Background: the outside of a mains plug, which joins a finished insert to its cable. Datum: plug face z = 0, cable toward +z.

- The insert holds two live pins (x = ±9.5) and an earth strip 6 mm wide. The strip's plate and its side contacts, 32.5 mm over both in y, must stay bare.
- The PVC cable is 8.4 mm across; its sheath starts at z = 26, with loose cores in front.
- The socket's recess takes a body 36 to 37 mm across and is 17.5 deep. Guides at both sides in x take lugs 3.5 mm wide. Earth clips need open lanes 4 mm wide over the side contacts.
- A hand pulls it out against 60 N.
- 60 N on the cable mustn't shift it 2 mm, and the cable mustn't kink at the exit.
- It may reach 57 mm behind the face.
- 200,000 a year, indoors, 0 to 45 °C.

The cable's sheath is PVC, so soft PVC moulded over insert, cores and sheath fuses to it and needs no clamp. The bond runs from z = 26 to the end at 53; 60 N over π x 8.4 x 27 = 712 mm² is 0.08 MPa. The slip is still to be tested.

The head is 36.5 mm across, with 3.5 mm lugs between flats for the guides. Grooves 4 mm wide run back 18 mm, past the recess's 17.5, so the clips don't meet PVC. Shallow windows in the face leave the strip bare round its bends.

Behind 11.5 mm, finger scoops leave a ridge, about 15 mm wide at the side contacts, that covers their ends. A flange of 19.5 x 16.5 mm gives the fingers something to pull on.

The tail tapers from 14.5 to 12 mm. Four slots, each turned 90° from the last, leave 1.1 mm over the sheath and let it bend gradually. The flanks lean 2° from a parting through the cable's axis.

CAD program (build123d, mm):

```python
"""Plug body."""

from functools import cache
from math import radians, tan
from build123d import *

DRAFT = 0.6  # along cores and slides
FLANK = 2  # draft of the body, from its parting at y = 0
PLAY, PINCH = 0.15, 0.03  # a side: where one piece is put into another, and where it is pressed in to shut out the melt
CABLE_D = 8.4  # ordered to +-0.2, so that the body's mould closes on it; no rigid piece is threaded on it
CORE_D, CORE_CIRCLE = 2.9, 1.8  # insulated cores, whose stranded copper is 1.6 across
CORE_ANGLES, LAY = (210, 330, 90), 180  # line, neutral, earth; their twist from end to end
PLUG_SHEATH_Z = 26
CORE_LEAD = 5
PLUG_SLACK = (-7, -10, 17)
PIN_D, PIN_L, PIN_PITCH, PIN_TIP_R = 4.8, 19, 19, 2
NECK_D, NECK_Z, NECK_L = 4, 2.5, 2  # locks the pin in the carrier; a knurl behind it stops it turning
PIN_TAIL_D, PIN_TAIL_Z, PIN_BORE_D, PIN_BORE_L = 3.2, 6, 1.8, 4.7  # hollow crimp tail
PIN_FUNNEL = 0.4  # leads the strands into the bore
PLUG_CRIMP_Z = 11  # where tails and earth barrel end
PINS = [(-PIN_PITCH / 2, 0), (PIN_PITCH / 2, 0)]
BARREL_ARC, CRIMP_L = 300, 3.5
STRIP_W, STRIP_T, STRIP_BEND_R = 6, 0.5, 0.5
LEG_L, LEG_Y = 16.2, 12  # the carrier's legs, which back the side contacts
HOOK_ROOM = 0.3  # between a leg's end and its hook, so that the hook clicks in
CATCH_W, CATCH_H, CATCH_CHAMFER = 2.4, 1, 0.3  # a leg ends in a narrow catch, beside which the body's melt gets under the hook and locks it
FACE_Z, DIP_Z, HOOK_Z = STRIP_T / 2, 2.25, LEG_L + HOOK_ROOM + STRIP_T / 2
SIDE_CONTACT = [(14.8, FACE_Z), (16, 2.1), (15.85, HOOK_Z), (14.6, HOOK_Z)]  # y, z: ramp, contact face, square hook
DIP = [(2.4, FACE_Z), (1.2, DIP_Z), (-11.6, DIP_Z), (-12.8, FACE_Z)]  # under the face
STRIP_PATH = SIDE_CONTACT[::-1] + DIP + [(-y, z) for y, z in SIDE_CONTACT]
EARTH_Y, EARTH_HOLE_D = 10, 5.2
PLATE_W, PLATE_H, PLATE_Y, PLATE_R = 8.6, 9.4, 8.5, 0.3
EARTH_LEAF_W, RELIEF_W, RELIEF_X = 6.4, 0.8, 3.4
EARTH_LEAF = [(RELIEF_X, FACE_Z), (4.45, FACE_Z), (4.45, 24), (2.2, 2.3), (3, 1.1)]
TAB_X, TAB_Y, TAB_W = 3.75, -7.3, 3.1  # carries the earth barrel through the carrier's window
TAB_PATH = [(0, DIP_Z), (TAB_X, DIP_Z), (TAB_X, PLUG_CRIMP_Z - CRIMP_L)]
EARTH_BARREL_D, EARTH_BARREL_L = 2, 7
EARTH_BARREL = (TAB_X - (EARTH_BARREL_D + STRIP_T) / 2, TAB_Y)
BOSS_D = 6.8
FRAME_W, FRAME_H, FRAME_Y, FRAME_R = 11.6, 12.5, 8.75, 1
BRIDGE_Z, BRIDGE_END = DIP_Z + STRIP_T / 2, 5
BRIDGE = [(4, -14.8), (12.5, -9), (14.7, -3), (14.7, 3), (12.5, 9), (4, 14.5)]  # half of its outline
POCKET_W, POCKET_H, POCKET_L, POCKET_R = 9.8, 7.2, 11.6, 0.4  # room for the hairpins
EARTH_PIN_ROOM = (5.4, 15.2)  # diameter, depth: takes a French socket's earth pin
TOWER_W, TOWER_H, TOWER_R, TOWER_Z = 13.8, 10.7, 2.5, 1.2  # round the pocket, thick enough to bear the melt
TOWER_END, TOWER_TOP_END, TOWER_TOP_D, TOWER_TOP_Y = 13.6, 16.5, 9.4, 9.5  # its top stands clear of the upper hook
WALLS = [
    (0, TOWER_W / 2, -4.7, -3.1, 14),  # between live and earth
    (3.8, TOWER_W / 2, -4.7, -3.1, 24),  # beside the earth core
    (0, TOWER_W / 2, 3.7, 5.7, 24),  # on the tower
    (0, 0.8, -4.7, 4, 18),  # between the pins
    (12.2, 13.5, -4.7, 5.5, 14.5),  # outside a pin
    (0, 5.8, -12.5, -10.9, 17.5),  # on the lower leg
]
ROOT_R = 0.8  # half a wall: where the walls meet the bridge and each other
WINDOW_PLAY = 0.5  # round the earth barrel
HEAD_D, HEAD_FLATS, LUG_W = 36.5, 32.4, 3.5
HEAD_L, RIDGE_L, RIDGE_W = 11.5, 23, 20.5  # on the parting
SCOOP_R, RIDGE_R, SCOOP_LEAN = 2.5, 4.5, 10
GROOVE_W, GROOVE_L = 4, 18  # longer than a CEE 7/3 recess is deep (17.5)
SHUT_OFFS, SHUT_OFF_T = [(1.9, 15.2), (-15.2, -12.3)], 0.6  # y from, to: where the strip lies bare on the face
PLUG_GRIP = [(8, 31, 17, 5), (13, 30.5, 17, 5), (18.5, 27, 16.5, 5), (24, 20, 15, 4), (30.5, 17, 14, 3.5)]  # z, width, height, corner
PLUG_FLANGE = (29, 32.5, 19.5, 16.5, 4)  # from, to, width, height, corner
PLUG_TAIL = (53, 14.5, 12)  # end, diameter at the flange, diameter at the end
PLUG_SLOTS = (35.5, 3.6, 4, 1.5)  # first, pitch, count, width
SHOULDER_R, FLANGE_R, TAIL_R, TAIL_CROWN = 0.8, 1.3, 1, 0.4
WEB_W, TAIL_SKIN = 4, 1.1  # what the slots of a bend relief leave
GATE_MARK_PROUD, GATE_MARK_SIZE = 0.5, (2.4, 1.4)  # the insert's gate mark at its largest; the melt flows round it


@cache
def make_pin():
    r, tail = PIN_D / 2, PIN_TAIL_D / 2
    with BuildPart() as pin:
        with BuildSketch(Plane.XZ) as profile:
            Polygon((0, -PIN_L), (r, -PIN_L), (r, PIN_TAIL_Z - (r - tail)), (tail, PIN_TAIL_Z), (tail, PLUG_CRIMP_Z), (0, PLUG_CRIMP_Z), align=None)
            fillet(profile.vertices().group_by(Axis.Y)[0].sort_by(Axis.X)[-1], PIN_TIP_R)
            with Locations((r, NECK_Z)):
                Rectangle(PIN_D - NECK_D, NECK_L, mode=Mode.SUBTRACT)
        revolve(axis=Axis.Z)
        with Locations((0, 0, PLUG_CRIMP_Z)):
            CounterSinkHole(PIN_BORE_D / 2, PIN_BORE_D / 2 + PIN_FUNNEL, PIN_BORE_L, counter_sink_angle=90)
    return pin.part


def bent(path, plane, thickness=STRIP_T, radius=STRIP_BEND_R):
    """The section of sheet that follows a middle line."""
    with BuildSketch(plane) as section:
        with BuildLine():
            FilletPolyline(*path, radius=radius + thickness / 2)
        trace(line_width=thickness)
    return section.sketch


def barrel(bore, thickness, length):
    """A crimp barrel that ends on z = 0, rolled anticlockwise from a web that meets it at +x. A lip of the web runs to its end."""
    with BuildPart() as rolled:
        with BuildSketch(Plane.XZ) as wall:
            with Locations(((bore + thickness) / 2, -length / 2)):
                Rectangle(thickness, length)
        revolve(axis=Axis.Z, revolution_arc=BARREL_ARC)
        extrude(wall.sketch, amount=thickness, dir=(0, -1, 0))
    return rolled.part


@cache
def make_earth_strip():
    with BuildPart() as strip:
        extrude(bent(STRIP_PATH, Plane.YZ), amount=STRIP_W / 2, both=True)
        with BuildSketch():  # square plate, notched for its two leaves
            with Locations((0, PLATE_Y)):
                RectangleRounded(PLATE_W, PLATE_H, PLATE_R)
            with Locations((-PLATE_W / 2, EARTH_Y), (PLATE_W / 2, EARTH_Y)):
                Rectangle(PLATE_W - 2 * RELIEF_X, EARTH_LEAF_W + 2 * RELIEF_W, mode=Mode.SUBTRACT)
        extrude(amount=STRIP_T)
        leaf = extrude(bent(EARTH_LEAF, Plane.XZ.offset(-EARTH_Y)), amount=EARTH_LEAF_W / 2, both=True)
        mirror(leaf, about=Plane.YZ)
        with Locations((0, EARTH_Y, STRIP_T)):
            Hole(EARTH_HOLE_D / 2, STRIP_T)
        extrude(bent(TAB_PATH, Plane.XZ.offset(-TAB_Y)), amount=TAB_W, dir=(0, -1, 0))
        with Locations((*EARTH_BARREL, PLUG_CRIMP_Z)):
            add(barrel(EARTH_BARREL_D, STRIP_T, EARTH_BARREL_L))
    return strip.part


def behind_strip(width):
    """All that lies between the earth strip's middle line and its two hooks."""
    with BuildPart() as room:
        with BuildSketch(Plane.YZ):
            with BuildLine():
                FilletPolyline(*STRIP_PATH, radius=STRIP_BEND_R + STRIP_T / 2)
                Line(STRIP_PATH[0], STRIP_PATH[-1])
            make_face()
        extrude(amount=width / 2, both=True)
    return room.part


def earth_pocket():
    """The blind room behind the French earth hole, with the plate's recess."""
    diameter, depth = EARTH_PIN_ROOM
    with BuildPart() as pocket:
        with BuildSketch():
            with Locations((0, EARTH_Y)):
                RectangleRounded(POCKET_W, POCKET_H, POCKET_R)
        extrude(amount=POCKET_L, taper=DRAFT)
        with BuildSketch(Plane.XY.offset(POCKET_L)):
            with Locations((0, EARTH_Y)):
                Circle(diameter / 2)
        extrude(amount=depth - POCKET_L, taper=DRAFT)
        with BuildSketch():
            with Locations((0, PLATE_Y)):
                RectangleRounded(PLATE_W + 2 * PLAY, PLATE_H + 2 * PLAY, PLATE_R)
        extrude(amount=STRIP_T)
    return pocket.part


def carrier_walls():
    """The walls with their rounded roots, on a plate that is wider than the bridge."""
    with BuildPart() as walls:
        with BuildSketch(Plane.XY.offset(BRIDGE_Z)):
            Rectangle(HEAD_D, HEAD_D)
        extrude(amount=BRIDGE_END - BRIDGE_Z)
        for x_from, x_to, y_from, y_to, end in WALLS:
            with BuildSketch(Plane.XY.offset(BRIDGE_END)):
                with Locations((x_from, y_from)):
                    Rectangle(x_to - x_from, y_to - y_from, align=Align.MIN)
                mirror(about=Plane.YZ)
            extrude(amount=end - BRIDGE_END, dir=(0, 0, 1), taper=DRAFT)
        upright = [e for e in walls.edges() if e.bounding_box().size.Z > BRIDGE_END]
        fillet([e for e in upright if abs(e.center().X) < 1], ROOT_R)  # both ends of the wall between the pins
        plate = walls.faces().filter_by(Plane.XY).sort_by(Axis.Z)[1]
        fillet([e for root in plate.inner_wires() for e in root.edges()], ROOT_R)
    return walls.part


@cache
def make_carrier():
    parting, back = Plane.XY.offset(BRIDGE_Z), Plane.XY.offset(BRIDGE_END)
    seat_w, tower_y = STRIP_W - 2 * PINCH, FRAME_Y + (FRAME_H - TOWER_H) / 2  # the frame pinches the strip, which shuts the pocket
    with BuildPart() as legs:  # behind the earth strip
        with BuildSketch(parting) as seat:
            Rectangle(seat_w, HEAD_D)
        extrude(amount=LEG_L - BRIDGE_Z, taper=DRAFT)
        extrude(seat.sketch, amount=-BRIDGE_Z)
        with BuildSketch(back):
            Rectangle(2 * STRIP_W, 2 * LEG_Y)
        extrude(amount=LEG_L, taper=-DRAFT, mode=Mode.SUBTRACT)
        add(behind_strip(2 * STRIP_W), mode=Mode.INTERSECT)
        with BuildSketch(Plane.XY.offset(LEG_L)):  # leaves the catches
            Rectangle(2 * STRIP_W, HEAD_D)
            Rectangle(CATCH_W, HEAD_D, mode=Mode.SUBTRACT)
        extrude(amount=-CATCH_H, mode=Mode.SUBTRACT)
        with BuildSketch(Plane.YZ):  # chamfers, which clear the hooks' bends
            with Locations([(side * SIDE_CONTACT[2][0], LEG_L) for side in (-1, 1)]):
                RegularPolygon(CATCH_CHAMFER + STRIP_T / 2, 4)
        extrude(amount=STRIP_W, both=True, mode=Mode.SUBTRACT)
    with BuildPart() as carrier:
        with BuildSketch():  # frame and rings, flush with the plug's face
            with Locations((0, FRAME_Y)):
                RectangleRounded(FRAME_W, FRAME_H, FRAME_R)
            Rectangle(seat_w, HEAD_D, mode=Mode.SUBTRACT)
            with Locations(PINS):
                Circle(BOSS_D / 2)
        extrude(amount=BRIDGE_Z)
        with BuildSketch(parting) as bridge:
            Polygon(*BRIDGE, *[(-x, y) for x, y in BRIDGE[::-1]], align=None)
            fillet(bridge.vertices(), FRAME_R)
        extrude(amount=BRIDGE_END - BRIDGE_Z, taper=DRAFT)
        with BuildSketch(parting) as tower:
            with Locations((0, tower_y)):
                RectangleRounded(TOWER_W, TOWER_H, TOWER_R)
        extrude(amount=TOWER_END - BRIDGE_Z, taper=DRAFT)
        extrude(tower.sketch, amount=TOWER_Z - BRIDGE_Z)
        with BuildSketch(Plane.XY.offset(TOWER_END)):
            with Locations((0, TOWER_TOP_Y)):
                Circle(TOWER_TOP_D / 2)
        extrude(amount=TOWER_TOP_END - TOWER_END, taper=DRAFT)
        add([legs.part, carrier_walls() & extrude(bridge.sketch, amount=PLUG_SHEATH_Z, taper=DRAFT, mode=Mode.PRIVATE)])
        extrude(bent(STRIP_PATH, Plane.YZ), amount=seat_w / 2, both=True, mode=Mode.SUBTRACT)
        add(earth_pocket(), mode=Mode.SUBTRACT)
        radius = EARTH_BARREL_D / 2 + STRIP_T + WINDOW_PLAY
        with BuildSketch(parting):  # window for the earth barrel and its tab
            with Locations((EARTH_BARREL[0], TAB_Y + (radius - TAB_W - WINDOW_PLAY) / 2)):
                RectangleRounded(2 * radius, radius + TAB_W + WINDOW_PLAY, WINDOW_PLAY)
        extrude(amount=BRIDGE_END + ROOT_R - BRIDGE_Z, mode=Mode.SUBTRACT)
        with Locations(PINS):
            add(make_pin(), mode=Mode.SUBTRACT)
    return carrier.part


def grip_section(z, width, height, corner):
    """A rounded rectangle at z whose sides lean in from the parting."""
    x, y, lean = width / 2, height / 2, height / 2 * tan(radians(FLANK))
    with BuildSketch(Plane.XY.offset(z)) as section:
        Polygon((x, 0), (x - lean, y), (lean - x, y), (-x, 0), (lean - x, -y), (x - lean, -y), align=None)
        fillet([v for v in section.vertices() if abs(v.Y) > y / 2], corner)
    return section.sketch


def slab(z, thickness, lean):
    """A wall across the axis at z, so thick on the parting, whose faces lean in from there."""
    with BuildPart() as wall:
        with BuildSketch(Plane.XZ):
            with Locations((0, z)):
                Rectangle(HEAD_D, thickness)
        extrude(amount=HEAD_D / 2, taper=lean, both=True)
    return wall.part


def flange_and_tail(flange, tail, slots):
    """The flange that the fingers pull on, and the bend relief with its staggered slots."""
    front, back, *size = flange
    end, root_d, end_d = tail
    first, pitch, count, width = slots
    with BuildPart() as relief:
        extrude(grip_section(front - 1, *size), amount=back - front + 2)
        add(slab((front + back) / 2, back - front, FLANK), mode=Mode.INTERSECT)
        fillet([e for e in relief.edges() if e.bounding_box().size.Z < 1 and abs(e.center().Y) > 1], FLANGE_R)
        with BuildSketch(Plane.XZ) as cone:
            Polygon((0, back - 1), (root_d / 2, back - 1), (end_d / 2, end - TAIL_CROWN), (0, end), align=None)
            fillet(cone.vertices().sort_by(Axis.Y)[-2], TAIL_R)
        revolve(axis=Axis.Z)
        for k in range(count):
            with BuildSketch(Plane.XY.offset(first + k * pitch), mode=Mode.PRIVATE) as ring:
                Circle(root_d)
                Circle(CABLE_D / 2 + TAIL_SKIN, mode=Mode.SUBTRACT)
                Rectangle(2 * root_d, WEB_W, rotation=90 * k, mode=Mode.SUBTRACT)
            slot = extrude(ring.sketch, amount=width, both=True, mode=Mode.PRIVATE)
            add(slot & slab(first + k * pitch, width, -FLANK / 2), mode=Mode.SUBTRACT)
    return relief.part


def shut_offs():
    """Shallow windows in the plug's face, which leave the earth strip bare round its bends."""
    with BuildPart() as windows:
        with BuildSketch():
            for low, high in SHUT_OFFS:
                with Locations((0, (low + high) / 2)):
                    Rectangle(STRIP_W, high - low)
        extrude(amount=SHUT_OFF_T)
        add(behind_strip(STRIP_W), mode=Mode.SUBTRACT)
    return windows.part


@cache
def plug_outside():
    flat = HEAD_FLATS / 2 - HEAD_D / 2 * tan(radians(FLANK))
    with BuildPart() as plug:
        with BuildSketch():  # round head, with flats and lugs for the socket's guides
            Polygon((HEAD_FLATS / 2, 0), (flat, HEAD_D / 2), (0, HEAD_D), (0, -HEAD_D), (flat, -HEAD_D / 2), align=None)
            mirror(about=Plane.YZ)
            Rectangle(2 * HEAD_D, LUG_W)
            Circle(HEAD_D / 2, mode=Mode.INTERSECT)
        extrude(amount=RIDGE_L)
        with BuildSketch(Plane.XZ) as plan:  # finger scoops leave a ridge behind each side contact
            Rectangle(2 * HEAD_D, 2 * HEAD_L)
            Rectangle(RIDGE_W, 2 * RIDGE_L)
            corners = plan.vertices().filter_by_position(Axis.X, -RIDGE_W, RIDGE_W).group_by(Axis.Y)
            fillet(corners[-1], RIDGE_R)
            fillet(corners[-2], SCOOP_R)
        extrude(amount=HEAD_D / 2 + 1, taper=SCOOP_LEAN, both=True, mode=Mode.INTERSECT)
        behind = [e for e in plug.edges() if all(v.Z > HEAD_L / 2 and abs(v.Y) > 1 for v in e.vertices())]
        fillet([e for e in behind if abs(e.center().Y) > LUG_W], SHOULDER_R)
        loft([grip_section(*row) for row in PLUG_GRIP])
        add(flange_and_tail(PLUG_FLANGE, PLUG_TAIL, PLUG_SLOTS))
        with BuildSketch():  # grooves for the socket's earth clips
            Rectangle(GROOVE_W, 2 * HEAD_D)
            Rectangle(GROOVE_W, 2 * SIDE_CONTACT[0][0], mode=Mode.SUBTRACT)
        add(extrude(amount=GROOVE_L, mode=Mode.PRIVATE) - behind_strip(STRIP_W), mode=Mode.SUBTRACT)
        add(shut_offs(), mode=Mode.SUBTRACT)
    return plug.part


def stripped_core(crimp, sheath_z, angle, *bow):
    """The middle line of a stripped core, from its crimp to its place in the sheath."""
    start, end, lead = Vector(crimp), Vector(CORE_CIRCLE, 0, sheath_z).rotate(Axis.Z, angle), Vector(0, 0, CORE_LEAD)
    return Edge.make_bezier(start, start + lead, *bow, end - lead, end)


PLUG_CORES = [stripped_core((*at, PLUG_CRIMP_Z), PLUG_SHEATH_Z, 180 - angle - LAY, *bow)
              for at, angle, bow in zip([*PINS, EARTH_BARREL], CORE_ANGLES, ([], [], [PLUG_SLACK]))]


def cable_end(lines, crimp_lengths, end):
    """The sheath as far as z = end, and its three cores, which fill their crimps."""
    start = (lines[0] @ 1).Z
    cores = [Solid.sweep(Face(Wire.make_circle(CORE_D / 2, Plane(line @ 0))), line) for line in lines]
    crimps = [Solid.make_cylinder(CORE_D / 2, length, Plane(line @ 0).offset(-length)) for line, length in zip(lines, crimp_lengths)]
    return [Solid.make_cylinder(CABLE_D / 2, end - start, Plane.XY.offset(start)), *cores, *crimps]


def gate_mark(width, z):
    """What is left of the gate on the side of a rigid moulding, so wide, that is parted at z."""
    return Pos(width / 2, 0, z) * Box(2 * GATE_MARK_PROUD, *GATE_MARK_SIZE, align=(Align.CENTER, Align.CENTER, Align.MIN), mode=Mode.PRIVATE)


def plug_insert(cable_to):
    """What the plug body is moulded over: the carrier with its metal and its shut pocket, and the cable."""
    metal = [make_earth_strip(), *[Pos(at) * make_pin() for at in PINS]]
    cable = cable_end(PLUG_CORES, (PIN_BORE_L, PIN_BORE_L, EARTH_BARREL_L), cable_to)
    return [make_carrier(), earth_pocket(), gate_mark(2 * max(BRIDGE)[0], BRIDGE_Z), *metal, *cable]


with BuildPart() as body:
    add(plug_outside())
    for piece in plug_insert(PLUG_TAIL[0] + 1):
        add(piece, mode=Mode.SUBTRACT)

result = body.part
```
